- Leads a 10 kV conductor through the earthed 3 mm steel roof of an outdoor fuse cabinet.
- Datum: the seat on a gasket, 4 mm above the roof; z up.
- Roof hole 74 mm, with four M10 studs on a 123 mm circle, their tips at z = 41.
- A split clamp ring, bore 80 mm and 6 mm thick, goes in from the side and presses the part down; its nuts are 10 mm high.
- The conductor is an M12 stem. Below, its collar has two 7 mm pegs, 5 mm high and 32 mm apart, that must stop it turning. Above, a 40 mm rubber seal lies on the end.
- Needs 120 mm in air to earth and 240 mm of surface path outdoors.
- Rain, ice, −45 to +40 °C; 900 a year.

Rain and sun for decades on 10 kV call for glazed porcelain. It is turned before firing, which keeps every main feature round, and the ends are ground afterwards.

A shoulder 104 mm across and 22 mm high fits between the studs and takes the ring. Below it, a 70 mm neck passes the roof hole with 2 mm all round. The tail ends at z = −150, which puts the collar 143 mm below the sheet.

Above, the body rises to z = 230 with four sheds of 124 mm. They bring the surface path to about 350 mm. The first starts at z = 62, so a nut can still be lifted over a stud's tip.

The bore is 16 mm, narrowing to 13 mm at the top to centre the stem. Two 8 mm holes in the tail, diamond-drilled after firing, take the pegs.

The part in build123d (millimetres):

```python
"""Roof bushing."""

from build123d import *

SIDES = (-1, 1)
CUT = Mode.SUBTRACT
SHOULDER_H = 22
STEM_GUIDE = (13, 15)
STEM_PEGS = [(s * 16, 0) for s in SIDES]
PEG_H = 5
PEG_HOLE = 8
ROOF_BUSHING = (-150, 230)
ROOF_SHEDS = 4


def both(half):
    return -half, half


def boss(d, span, spots=((0, 0),), axis="Z", mode=Mode.ADD):
    """Cylinders along an axis; spots are the two other coordinates, in the order x, y, z."""
    middle = sum(span) / 2
    centres = [{"X": (middle, u, v), "Y": (u, middle, v), "Z": (u, v, middle)}[axis] for u, v in spots]
    with Locations(*centres):
        Cylinder(d / 2, abs(span[1] - span[0]), rotation={"X": (0, 90, 0), "Y": (90, 0, 0), "Z": (0, 0, 0)}[axis], mode=mode)


def drill(d, spots=((0, 0),), axis="Z", span=both(10000)):
    boss(d, span, spots, axis, CUT)


def turned(points, rounded=(), radius=2.5, mode=Mode.ADD):
    """Revolves (r, z) points about z; the run of rounded points follows them and has its corners blended."""
    with BuildSketch(Plane.XZ) as sketch:
        with BuildLine():
            Polyline(*points, close=not rounded)
            if rounded:
                FilletPolyline(points[-1], *rounded, points[0], radius=radius)
        make_face()
    revolve(sketch.sketch, Axis.Z, mode=mode)


def sheds(core, rim, first, pitch, count):
    return [p for k in range(count) for z in [first + k * pitch] for p in ((core, z + 2), (rim, z), (rim, z + 7), (core, z + 0.7 * pitch))]


def bushing_blank(ends, count):
    """The tail passes a hole of 74, and a ring bears on the shoulder."""
    (tail, top), (guide, guide_l) = ends, STEM_GUIDE
    pitch = (top - 70) / count
    with BuildPart() as part:
        turned([(38, SHOULDER_H), (52, SHOULDER_H), (52, 0), (35, 0), (35, -30), (27, tail), (8, tail), (8, top - guide_l - 5), (guide / 2, top - guide_l), (guide / 2, top)],
               [(32, top), *sheds(38, 62, 62, pitch, count)[::-1]])
    return part.part


def pegged(porcelain, tail):
    floor = tail + PEG_H + 1
    with BuildPart() as part:
        add(porcelain)
        drill(PEG_HOLE, STEM_PEGS, span=(tail, floor))
        with Locations(*[(*p, floor) for p in STEM_PEGS]):
            Cone(PEG_HOLE / 2, 0, 0.3 * PEG_HOLE, align=(Align.CENTER, Align.CENTER, Align.MIN), mode=CUT)
    return part.part


ends = ROOF_BUSHING
count = ROOF_SHEDS

result = pegged(bushing_blank(ends, count), ends[0])
```
